Inside the hollow forearm of a welding robot, a long member turns the wrist. It joins a flange piece on the roll reducer to a nose piece that carries the wrist.

Requirements, with the flange piece's shoulder as datum:
- The nose piece's shoulder faces it at 980 mm. Both end pieces are structural steel, not yet made, and can be turned to suit the member, with any preparation that the joints need. The joints are permanent.
- The forearm's bore round it is 170 mm.
- A 35 mm drive shaft runs through its middle and needs a clear 60 mm.
- Torque is 780 N m lasting and 1,900 N m peak, in both directions.
- Bending from the weight of wrist and load is at most 1,400 N m, at the nose end.
- Twist between the shoulders is at most 0.12 degrees at 780 N m.
- It runs dry or in a film of grease, at 5 to 40 °C.
- 800 are needed a year.

Stiffness decides the section, not strength. A steel tube of 106 mm outside and 90 mm inside has a polar moment of 5.95 × 10⁶ mm⁴. It twists 780,000 × 980 / (80,000 × 5.95 × 10⁶) = 0.0016 rad, or 0.09 degrees. With the same 8 mm wall, a 90 mm tube would twist 0.16 degrees and fail.

Stress is low: 17 MPa in shear at peak torque and 25 MPa in bending.

Permanent joints to structural steel point to welding, so the tube is S355. It is sawn from drawn tube to 980 mm, with plain square ends. The bevels for the seams, and the spigots that centre the tube and back the weld roots, go on the end pieces, which are turned anyway. Faces and journals that must run true are ground there after welding, so the tube itself needs no machining.

The 90 mm bore leaves the shaft ample room, and 32 mm remains between tube and forearm.

CAD program (build123d, mm):

```python
"""Roll tube. z runs along its axis: the flange piece's shoulder is at z = -140, the nose piece's at z = -1120."""

from build123d import *

ROLL_TUBE, ROLL_TUBE_X = (106, 90), (-1120, -140)


def disc(r, x=0, y=0):
    return Face(Wire.make_circle(r, Plane((x, y, 0))))


def prism(face, z0, z1, plane=Plane.XY, mode=Mode.ADD):
    extrude(plane.offset(z0) * face, z1 - z0, plane.z_dir, mode=mode)


with BuildPart() as tube:
    prism(disc(ROLL_TUBE[0] / 2) - disc(ROLL_TUBE[1] / 2), *ROLL_TUBE_X)

result = tube.part
```
